This cap closes the hub of a pool cleaner's rear wheel and hides the end of its axle. It is pushed in by hand on the line and must stay in.

Datum: the wheel's axis, with z = 0 on the ledge where the cap sits and z positive outward (mm).

- Recess in the wheel: Ø42.4, 1 deep, with a ledge 1 wide.
- The wheel's web lies from z −13.25 to −15.75. It has two opposite windows, each from radius 15.45 to 19.15 and 9.6 wide.
- Behind the web, ribs 1.9 wide run outward from the hub, the nearest 30° to either side of each window's middle.
- The axle's head, Ø13, reaches z −5.8.
- No load but knocks; chlorinated water and sun.
- 60,000 a year.

A Ø42 dome, 3 high in the middle, sits in the recess with 0.2 of play all round. It needs no screw: two legs reach through the web's windows and hook behind it.

Each leg is about 9 wide, 2.1 thick at its root and 15.9 long to the barb. The barb overlaps the window's edge by 0.6. Bending the leg that far strains it by 1.5 × 2.1 × 0.6/15.9² = 0.75%, which ASA takes once without harm. The barb's sloping nose does the bending as the cap is pushed home, and 0.1 of play behind the web lets it spring out. The legs end 3.1 behind the web, between the wheel's ribs.

ASA also keeps its colour in the sun. Injection moulding needs two side slides, one for each barb. A shallow slot, 22 x 2, marks the face.

The part in CadQuery (millimetres):

```python
"""Hub cap. A slotted dome; two legs snap behind the wheel's web. Here the ledge lies at z = 30.5 (CAP_Z), not at 0; z points outward."""

import math

import cadquery as cq

WALL = 2.5
DRAFT = 1.0
WHEEL_W = 32
CAP_R = 21
CAP_Z, CAP_T, CAP_LEG_R, CAP_LEG_W = 30.5, 3, 19, 9


def pad(width, length, z0, z1, draft=DRAFT):
    """A block that has its sizes at z0 and narrows toward z1 by its draft."""
    return cq.Workplane("XY", origin=(0, 0, z0)).rect(width, length).extrude(z1 - z0, taper=draft)


WHEEL_MID = WHEEL_W / 2
WEB = (WHEEL_MID - WALL / 2, WHEEL_MID + WALL / 2)

hook, r = WEB[0] - 0.1, CAP_LEG_R

# The crown is level at the axis and falls to the rim in one arc.
rim_r, drop = CAP_R - 0.6, CAP_T - 1.9
crown_r = (rim_r**2 + drop**2) / (2 * drop)
half = math.atan2(drop, rim_r)
crown_mid = (crown_r * math.sin(half), CAP_Z + CAP_T - crown_r * (1 - math.cos(half)))

cap = (
    cq.Workplane("XZ")
    .moveTo(0, CAP_Z + CAP_T)
    .threePointArc(crown_mid, (rim_r, CAP_Z + 1.9))
    .lineTo(CAP_R, CAP_Z + 1.3)
    .lineTo(CAP_R, CAP_Z)
    .lineTo(0, CAP_Z)
    .close()
    .revolve(360, (0, 0, 0), (0, 1, 0))
)

leg = (
    cq.Workplane("XZ")
    .polyline([(r - 2.1, CAP_Z), (r - 1.6, hook - 3), (r - 0.7, hook - 3), (r + 0.7, hook - 0.6), (r + 0.75, hook), (r, hook), (r, CAP_Z)])
    .close()
    .extrude(CAP_LEG_W, both=True)
    .intersect(pad(60, CAP_LEG_W + 0.4, CAP_Z, hook - 4))
)
cap = cap.union(leg).union(leg.mirror("YZ"))

slot = (
    cq.Workplane("XY", origin=(0, 0, CAP_Z + CAP_T))
    .transformed(rotate=(0, 0, 117))
    .center(8, 0)
    .slot2D(22, 2)
    .extrude(-1.4)
)

result = cap.cut(slot)
```
